Please design the back half of the reception robot's head. Datum is the middle of the nod axis: x sideways, y back, z up, in mm.

- The face half meets it on the plane y = -25. There the outline runs from z = -127 to 166 at x = 0, -123 to 152 at ±60, -106 to 116 at ±105, and -47 to 55 at ±141.
- Round ear lights, 113.8 across, are centred on that plane at z = 4, one each side.
- Four posts with M4 threads face back at x = ±84, y = 46, z = -64 and 76.
- A fixed neck chimney, 82 across, rises into the head to z = -98. The head nods 20° and turns 60° each way over it. From 30° to 60° of turn the controller takes the forward nod from 20° to 0, which keeps the head off the collar.
- The collar's top passes 145 under the nod axis and climbs 21° toward the back.

It is white, wiped daily, and may be pushed with 45 N. We need 600 a year.

The shell has to close on the face, reach four posts deep inside and leave the neck free. At 600 a year I mould it in ABS with a 3 mm wall, pulled straight back.

Four screw wells open along that pull, so they need no slides. Each has a 9 mm bore and a 2.2 mm floor that sits on its post, with a 4.5 mm hole. A 45 N push from behind bears on the posts: about 11 N each in the middle, but nearly all of it on one post when it comes right over a well. On a post 7 mm across flats that is about 2 MPa under the floor, which ABS bears easily.

A tongue on the rim reaches 2.5 mm past the parting, between x = ±110, and lines the crown up with the face. The ear openings are 114 mm, half in each shell.

The neck opening is 96 mm wide at the parting and runs back to y = 86. With the head turned 60°, the chimney's foot lies 137 under the nod axis behind, and at full backward nod it reaches back about 41 × cos 20° + 137 × sin 20° = 85 mm. The opening's rear edge lies higher than that foot, where the chimney reaches less far back, so it stays clear.

The model, in CadQuery:

```python
"""Rear head. Here z is measured from the floor: the nod axis lies at y = 0, z = 1110."""

import math
import cadquery as cq

WALL = 3
SEAM = 0.15
DRAFT, LEAST_DRAFT = 1.5, 0.6
LIP_H, LIP_PLAY, LIP_LAND, LIP_BACK = 2.5, 0.15, 0.45, 0.96  # a tongue on one half bottoms in a rebate of the other; it lies between these shares of the wall
LIP_SPAN = 220
HEAD_Y, EAR_Z, EAR_X, EAR_R = -25, 1114, 141, 57
HEAD = [(0, 983, 1276, 183, 153, 62, 18), (30, 984, 1273, 180, 150, 61, 17), (60, 987, 1262, 169, 141, 56, 14), (85, 993, 1246, 153, 127, 47, 11),
        (105, 1004, 1226, 133, 112, 35, 8), (120, 1021, 1205, 109, 94, 21, 4), (131, 1040, 1186, 82, 76, 8, 2), (141, 1063, 1165, 51, 51, 0, 0)]
POWER = 2.1  # of the outline: 2 an ellipse, 5 nearly square
YOKE_WEB, PLATE = 31.5, 2.5
HEAD_STATIONS = [(way * 84, z) for way in (-1, 1) for z in (1046, 1186)]
HEAD_PLATE_Y = -YOKE_WEB - PLATE
LONG = 80
NAPE_Y = HEAD_PLATE_Y + LONG
WELL_BORE, WELL_WALL, WELL_HOLE = 9, 2.2, 4.5  # bore at the floor, wall, hole
ACROSS_HEAD = cq.Plane((0, HEAD_Y, 0), (1, 0, 0), (0, -1, 0))
FAR = 600


def tan(angle):
    return math.tan(math.radians(angle))


def section(x, y0, y1, z0, z1, sag0, sag1, slope, side, mid):
    """The outline across X at x: y0 to y1 wide, z0 to z1 high. sag shifts that half's crown along Y; slope is the draft."""
    y, half, edges = (y0 + y1) / 2, (y1 - y0) / 2, []
    for high, sag in ((z1 - mid, sag1), (z0 - mid, sag0)):
        if side * high < 0:
            continue
        lean = min(slope * abs(high), 0.6 * half)
        turns = [k * math.pi / 400 for k in range(401)]
        rise = [abs(math.sin(t)) ** (2 / POWER) if 0 < k < 400 else 0 for k, t in enumerate(turns)]
        fine = [(x, y - sag * r ** 3 + (half - lean * r) * math.copysign(abs(math.cos(t)) ** (2 / POWER), math.cos(t)), mid + high * r) for t, r in zip(turns, rise)]
        run = [0]
        for a, b in zip(fine, fine[1:]):
            run.append(run[-1] + math.dist(a, b))
        points, i = [fine[0]], 0
        for k in range(1, 16):
            s = run[-1] * k / 16
            while run[i + 1] <= s:
                i += 1
            points.append([a + (b - a) * (s - run[i]) / (run[i + 1] - run[i]) for a, b in zip(fine[i], fine[i + 1])])
        points.append(fine[-1])
        ways = [cq.Vector(0, -lean, way * high).normalized() * (run[-1] / 16) for way in (1, -1)]
        edges.append(cq.Edge.makeSpline([cq.Vector(*p) for p in points], tangents=ways, parameters=list(range(17)), scale=False))
    if side:
        edges.append(cq.Edge.makeLine(cq.Vector(x, y0, mid), cq.Vector(x, y1, mid)))
    return cq.Wire.assembleEdges(edges)


def even(rows, count):
    """Rows at even steps, on curves that pass through the given ones and never overshoot them."""
    steps = [math.hypot(b[0] - a[0], max(abs(v - u) for u, v in zip(a[1:5], b[1:5]))) for a, b in zip(rows, rows[1:])]
    rates = [[(v - u) / h for u, v in zip(a, b)] for a, b, h in zip(rows, rows[1:], steps)]
    slopes = [rates[0], *([2 * p * q / (p + q) if p * q > 0 else 0 for p, q in zip(a, b)] for a, b in zip(rates, rates[1:])), rates[-1]]
    out = []
    for i in range(count):
        s, k = i * sum(steps) / (count - 1), 0
        while k < len(steps) - 1 and s > steps[k]:
            s, k = s - steps[k], k + 1
        t, h = s / steps[k], steps[k]
        out.append([(1 + 2 * t) * (1 - t) ** 2 * a + t * (1 - t) ** 2 * h * p + t * t * (3 - 2 * t) * b + t * t * (t - 1) * h * q for a, b, p, q in zip(rows[k], rows[k + 1], slopes[k], slopes[k + 1])])
    return out


def head(depth=0, side=0):
    """A smooth solid that lies depth under the skin. At its ends, and at the parting of a half (side 1 or -1), a room reaches past the skin."""
    def slopes(rows, k):
        a, b = rows[max(k - 1, 0)], rows[min(k + 1, len(rows) - 1)]
        return [math.hypot(1, (v - u) / (b[0] - a[0])) for u, v in zip(a[1:5], b[1:5])]

    rows = [(way * x, low, high, -nape, face, sag_nape, sag_face) for way, part in ((-1, HEAD[:0:-1]), (1, HEAD)) for x, low, high, face, nape, sag_face, sag_nape in part]
    rows = [[r[0], *(v + way * depth * s for v, way, s in zip(r[1:5], (1, -1, 1, -1), slopes(rows, k))), *r[5:]] for k, r in enumerate(rows)]
    rows[0][0] -= 0.2 * depth
    rows[-1][0] += 0.2 * depth
    rows = even(rows, 25)
    mid = side * (SEAM - 0.2 * depth)
    place = cq.Location(ACROSS_HEAD)
    return cq.Solid.makeLoft([section(*r, tan(DRAFT) * min(max(slopes(rows, k)[:2]), 4), side, mid).moved(place) for k, r in enumerate(rows)])


def wells(share):
    """Screw wells that open along Y from their seats on the frame. share 0: the bore, 1: the outside."""
    r, length = WELL_BORE / 2 + WELL_WALL * share, 130
    y = NAPE_Y + WELL_WALL * (1 - share)
    return [cq.Solid.makeCone(r, r + length * tan(LEAST_DRAFT), length, cq.Vector(x, y, z), cq.Vector(0, 1, 0)) for x, z in HEAD_STATIONS]


def tongue():
    """The tongue that stands on the half shell's rim."""
    def inside(depth, short):
        outline = cq.Workplane(ACROSS_HEAD).center(0, FAR).rect(LIP_SPAN - 2 * short, 4 * FAR).val()
        return cq.Face.makeFromWires(outline).intersect(head(depth, -1)).Faces()[0]

    band = inside(LIP_LAND * WALL + LIP_PLAY, LIP_PLAY).cut(inside(LIP_BACK * WALL, 0))
    way = ACROSS_HEAD.zDir
    return [cq.Solid.extrudeLinear(strip.translate(way * -0.5), way * (LIP_H + 0.5)) for strip in band.Faces()]


def neck_hole():
    """Long enough for the nod, and widest at the parting."""
    wide, half, front, rear, z = 48, 46, -51, 44, 960
    return (
        cq.Workplane("XY", origin=(0, 0, z))
        .moveTo(-half, front)
        .threePointArc((0, front - (half - 4)), (half, front))
        .lineTo(wide, HEAD_Y)
        .lineTo(half, rear)
        .threePointArc((0, rear + (half - 4)), (-half, rear))
        .lineTo(-wide, HEAD_Y)
        .close()
        .extrude(80)
    )


def make_rear_head():
    # a half shell, with the wells that grow from its wall
    shell = cq.Workplane(obj=head(0, -1)).cut(cq.Workplane(obj=head(WALL, -1)))
    within = cq.Workplane(obj=head(WALL / 2))
    for well in wells(1):
        shell = shell.union(cq.Workplane(obj=well).intersect(within))

    for bore in wells(0):
        shell = shell.cut(cq.Workplane(obj=bore))
    for x, z in HEAD_STATIONS:
        shell = shell.cut(cq.Workplane("ZX", origin=(x, NAPE_Y - 1, z)).circle(WELL_HOLE / 2).extrude(5))

    for strip in tongue():
        shell = shell.union(cq.Workplane(obj=strip))

    for way in (-1, 1):
        shell = shell.cut(cq.Workplane("YZ", origin=(way * (EAR_X - 25), HEAD_Y, EAR_Z)).circle(EAR_R).extrude(way * 40))
    return shell.cut(neck_hole())


result = make_rear_head()
```
